A cargo drone lands on two level skid tubes. Each tube end needs a soft foot that also closes it.

- Tube: 30 mm outside, 1.5 mm wall, aluminium 7075-T6, cut square. It stands out 335 mm beyond the nearest fitting.
- The tube's axis is to stand 28 mm above the ground.
- Fittings on the tube reach 22 mm below its axis and must not touch the ground.
- The tube may sit at any angle about its own axis.
- Hard landing: 1.3 kN on each foot, while the aircraft drifts.
- It stays on when the aircraft, which weighs 81 kg, is dragged, and can be replaced without tools.
- Rock, mud, sun and frost to −10 °C.
- 200 a year.

The foot has to grip, cushion and last outdoors. EPDM stands sun and frost, and 200 a year justify a simple press mould with a core pin.

The tube may sit at any angle, so I make the foot round: 56 mm across near its open end. That puts the axis 28 mm up, with about 13 mm of rubber under the tube. Before any load, fittings are 6 mm off the ground.

That is too little for a hard landing, because the tube bends as well: 1.3 kN where the foot first bears, 265 mm out from the nearest fitting, bends it by 8 mm, and the fittings strike the ground even if the rubber doesn't give. Before the feet are used, each tube also needs a rubber sleeve pushed up against the outer side of each fitting: the same moulding with its closed end cut off, 56 mm across and 80 mm long.

The bore is 27.5 mm, 2.5 mm under the tube, so the foot is pushed on and holds by its own stretch. Eighty millimetres of overlap give it grip and spread the landing load. A small lead-in, which opens to 31.4 mm, helps to start it.

The end is closed by 10 mm of rubber and rounded to 10 mm, so it rides over stones when that end leads. The outside tapers by 1° toward that end, to come out of the mould, which parts 10 mm in from the mouth, where the foot is widest. The squeeze under a hard landing is to be tested.

The bore is this tight because the aircraft is dragged. Dragging 81 kg over rock takes some 560 N, and a stone that catches the mouth of a trailing foot can put most of that on it. In rubber of 60 Shore A a bore only 0.6 mm under the tube gives some 120 N of grip, and the aircraft's weight adds about 100 N, so the foot could come off. At 2.5 mm the stretch gives some 530 N, which makes 630 N with the weight: more than the whole pull. The mouth's outer edge is rounded to 10 mm, because a square one would turn a 13 mm step toward the stones.

Soapy water cuts the friction to about a quarter, so the foot goes on by hand with a push of some 130 N. While wet it also holds with only some 160 N, weight included, so the aircraft must not be dragged until the foot has dried and no longer twists by hand. To take it off, work soapy water in at the mouth, then twist and pull.

The model below lacks the sleeves.

The model, in CadQuery:

```python
"""Skid foot, stood on end: Z is the tube's axis, the tube ends at z = 0, and the foot's closed end is up."""

import math
import cadquery as cq

SKID_Z = 28
SKID_D = 30
FOOT_L, FOOT_END, FOOT_R, FOOT_GRIP, FOOT_MOUTH = 90, 10, 10, 2.5, 31.4  # both ends are rounded to FOOT_R; the lead-in opens to FOOT_MOUTH


def turned(line):
    """A solid turned about Z from half of its section, as (radius, height) corners."""
    return cq.Workplane("XZ").polyline(line).close().revolve(360, (0, 0, 0), (0, 1, 0))


bore, draft = (SKID_D - FOOT_GRIP) / 2, FOOT_L * math.tan(math.radians(1))

foot = turned([
    (0, FOOT_END),
    (SKID_Z - draft, FOOT_END),
    (SKID_Z, FOOT_END - FOOT_L),
    (0, FOOT_END - FOOT_L),
]).edges("%CIRCLE").fillet(FOOT_R)

socket = turned([
    (0, 0),
    (bore, 0),
    (bore, FOOT_END - FOOT_L + 4),
    (FOOT_MOUTH / 2, FOOT_END - FOOT_L),
    (0, FOOT_END - FOOT_L),
])

result = foot.cut(socket)
```
